A robot arm stands on this disc, which turns on the base. Heights are from the bench; x and y from the waist's axis.

- Bearing: 30 mm bore, top face at 50.6. Clamp its inner ring (34.2 mm outside) from above.
- Inside the bore a clamp ends at 46.4. On it stand two screw heads, 5.5 mm across and 3 mm high, at (±9, 0); they drive the disc with 1.0 N m. M3 threads lie below at (0, ±9).
- A fixed ring and its screw heads reach 54.0, out to 26.5 mm radius. The drum's rim, 98 mm across, ends at 50.
- The shoulder mount stands at 59, from y = 24 back, 46 mm wide. Its key is 6 × 14 × 1.6 mm and points down at x = 0, from y = 24 to 38; its 2.9 mm screws are at (−17, 37) and (15, 33.5).
- Five servo leads pass at (−30, 6), plugs of 7.9 × 2.7 mm first, and are tied below at 32 mm radius.
- Tilt: 0.39 N m.
- 30 a year.

Start at the bearing. A 32.6 mm shoulder lands on the inner ring, and a spigot with six crush ribs centres the disc in the bore. The spigot is 3.8 mm long and stops 0.4 mm above the clamp, so the screws squeeze the ring.

Two slots in its end take the drive heads. They are 5.5 mm wide and 6.5 mm long radially, so they grip in the turning direction and forgive errors in spacing.

The disc is 98 mm across and 8 mm thick, 1 mm clear of the drum. Below, it is hollowed to a 3.2 mm skin with a rim and three ribs, but stays solid under the mount, where the screws need depth. A 56 mm relief passes 0.8 mm above the fixed heads.

A groove takes the mount's key. A 9 × 8 mm slot lets the plugs through, and a small saddle with an eye holds the cable tie.

It is printed in PLA, top face on the bed, without supports.

The model, in CadQuery:

```python
"""Turntable. Origin: the waist's axis at the top face, so z = 0 is 59 mm above the bench."""

from math import cos, radians, sin
import cadquery as cq

TABLE_Z = 59  # top of the turntable

SERVO_UP = 10  # case top above the ears' underside
COLLAR_H = 1.6
SPLINE_H = 3.8
EAR_T = 2.5
HORN_WEB = 1.2
HORN_TOP = SERVO_UP + COLLAR_H + SPLINE_H + HORN_WEB
DISC_BOLT_R = 9
PILOT_29 = 2.3
CLEAR_3 = 3.4
HEAD_3 = 6.4
LEAD_IN = 0.4
PRINT_PLAY = 0.2  # a side, between two prints
CRUSH_R, CRUSH_PROUD, CRUSH_TIGHT, CRUSH_RIBS = 0.7, 0.25, 0.04, 6  # ribs that are crushed as a seat is pushed home, and leave it no play
DRUM_D = 98
DECK_Z = 31.4
HORN_FLOAT = 0.5  # the waist horn slides on its spline, with no centre screw
RUBBER_T = 1.2
BEARING_BORE = 30
BEARING_B = 7
BEARING_Z = 43.6
CLAMP_WEB = 1.6
CLAMP_GAP = 0.4
DOG_D, DOG_H, DOG_SLOT = 5.5, 3, 6.5  # two cap screws fix the horn in the clamp; their heads drive the turntable by radial slots
TABLE_T, TABLE_SKIN, TABLE_RIM, TABLE_RIB = 8, 3.2, 3, 2.4
TABLE_RIBS, TABLE_RIB_ANGLE, TABLE_PAD_W = 3, 210, 42
HUB_SHOULDER_D, RELIEF_D, RELIEF_T = 32.6, 56, 4.2  # the relief clears the retainer's screws
WIRE_SLOT_AT, WIRE_SLOT = (-30, 6), (9, 8)
SADDLE_W, SADDLE_L, SADDLE_BRIDGE, SADDLE_EYE = 4, 7.5, 1.6, (3.5, 2)
LOOP_INNER_R, TABLE_SADDLE_ANGLE, TABLE_SADDLE_H = 32, 148, 5.4
MOUNT_Y = 24  # its front face from the waist axis
FOOT_SCREWS = [(-17, 13), (15, 9.5)]
KEY_W = 6
KEY_L = 14
KEY_H = 1.6
KEY_PLAY = 0.3
WAIST_Z = DECK_Z - RUBBER_T - EAR_T  # underside of the waist servo's ears
SOCKET = WAIST_Z + HORN_TOP + HORN_FLOAT  # height of the waist horn's face
BEARING_TOP = BEARING_Z + BEARING_B


def polar(r, angle):
    return r * cos(radians(angle)), r * sin(radians(angle))


DISC_HOLES = [polar(DISC_BOLT_R, angle) for angle in (0, 90, 180, 270)]
CLAMP_HOLES, DOG_HOLES = DISC_HOLES[1::2], DISC_HOLES[::2]


def pilots(body, places, d, depth):
    """Pilot holes down from each place, with a lead-in."""
    top = body.faces(">Z").workplane(origin=(0, 0, 0))
    return top.pushPoints(places).cskHole(d, d + 2 * LEAD_IN, 90, depth)


def crush_ribs(r, height):
    """Ribs that stand on z = 0 with their middles on the radius r, and end in a lead-in."""
    return (
        cq.Workplane("XY")
        .polarArray(r, 0, 360, CRUSH_RIBS)
        .circle(CRUSH_R)
        .extrude(height)
        .faces(">Z")
        .edges()
        .chamfer(LEAD_IN)
    )


def spigot(height):
    """Stands on z = 0, and is pushed into the inner ring of the 6806 bearing."""
    crest = BEARING_BORE / 2 + CRUSH_TIGHT
    seat = cq.Workplane("XY").circle(crest - CRUSH_PROUD).extrude(height).faces(">Z").edges().chamfer(LEAD_IN)
    return seat.union(crush_ribs(crest - CRUSH_R, height - LEAD_IN))


def saddle(height):
    """Leads lie along y on its top, at z = 0, and a cable tie passes through its eye."""
    eye_l, eye_h = SADDLE_EYE
    return (
        cq.Workplane("XY", origin=(0, 0, -height))
        .box(SADDLE_W, SADDLE_L, height, centered=(True, True, False))
        .faces(">Z")
        .edges("|X")
        .chamfer(LEAD_IN)
        .cut(
            cq.Workplane("XY", origin=(0, 0, -SADDLE_BRIDGE - eye_h))
            .box(SADDLE_W, eye_l, eye_h, centered=(True, True, False))
        )
    )


def horn_passages(body, holes):
    """Holes for screws that go into the waist horn, and a sight hole between them."""
    body = body.faces(">Z").workplane(origin=(0, 0, 0)).hole(HEAD_3)
    return body.faces(">Z").workplane(origin=(0, 0, 0)).pushPoints(holes).hole(CLEAR_3)


table = cq.Workplane("XY").circle(DRUM_D / 2).extrude(-TABLE_T).edges("%CIRCLE").chamfer(LEAD_IN)

# ribbed underside, solid under the mount
underside = cq.Workplane("XY", origin=(0, 0, -TABLE_T))
pocket_h = TABLE_T - TABLE_SKIN
pockets = underside.circle(DRUM_D / 2 - TABLE_RIM).circle(RELIEF_D / 2).extrude(pocket_h)
rib = cq.Workplane("XY", origin=(0, 0, -TABLE_T)).box(DRUM_D, TABLE_RIB, pocket_h, centered=(False, True, False))
for i in range(TABLE_RIBS):
    pockets = pockets.cut(rib.rotate((0, 0, 0), (0, 0, 1), TABLE_RIB_ANGLE + i * 180 / TABLE_RIBS))
pad = cq.Workplane("XY", origin=(0, 0, -TABLE_T)).box(TABLE_PAD_W, DRUM_D, pocket_h, centered=(True, False, False))
table = table.cut(pockets.cut(pad))
table = table.cut(cq.Workplane("XY", origin=(0, 0, -RELIEF_T)).circle(RELIEF_D / 2).extrude(-TABLE_T))

# shoulder and spigot for the 6806 bearing
table = table.union(cq.Workplane("XY").circle(HUB_SHOULDER_D / 2).extrude(BEARING_TOP - TABLE_Z))
length = BEARING_TOP - SOCKET - CLAMP_WEB - CLAMP_GAP
table = table.union(
    spigot(length).rotate((0, 0, 0), (1, 0, 0), 180).translate((0, 0, BEARING_TOP - TABLE_Z))
)
table = horn_passages(table, CLAMP_HOLES)

# slots that grip the drive screws' heads
table = table.cut(
    cq.Workplane("XY", origin=(0, 0, BEARING_TOP - TABLE_Z - length))
    .pushPoints(DOG_HOLES)
    .slot2D(DOG_SLOT, DOG_D)
    .extrude(DOG_H)
)
table = table.faces("<Z").edges().filter(lambda e: abs(e.Center().x) > 1).chamfer(LEAD_IN)

table = table.cut(
    cq.Workplane("XY").center(*WIRE_SLOT_AT).rect(*WIRE_SLOT).extrude(-TABLE_T).edges("|Z").fillet(2)
)
table = table.faces(">Z").edges().filter(lambda e: e.Center().x < -20).chamfer(LEAD_IN)
table = table.union(
    saddle(TABLE_SADDLE_H)
    .rotate((0, 0, 0), (1, 0, 0), 180)
    .translate((LOOP_INNER_R, 0, -TABLE_SKIN - TABLE_SADDLE_H))
    .rotate((0, 0, 0), (0, 0, 1), TABLE_SADDLE_ANGLE)
)

# groove for the mount's key
table = table.cut(
    cq.Workplane("XY")
    .center(0, MOUNT_Y + KEY_L / 2)
    .rect(KEY_W + KEY_PLAY, KEY_L + KEY_PLAY)
    .extrude(-(KEY_H + PRINT_PLAY))
)
table = pilots(table, [(x, MOUNT_Y + y) for x, y in FOOT_SCREWS], PILOT_29, TABLE_T)

result = table
```
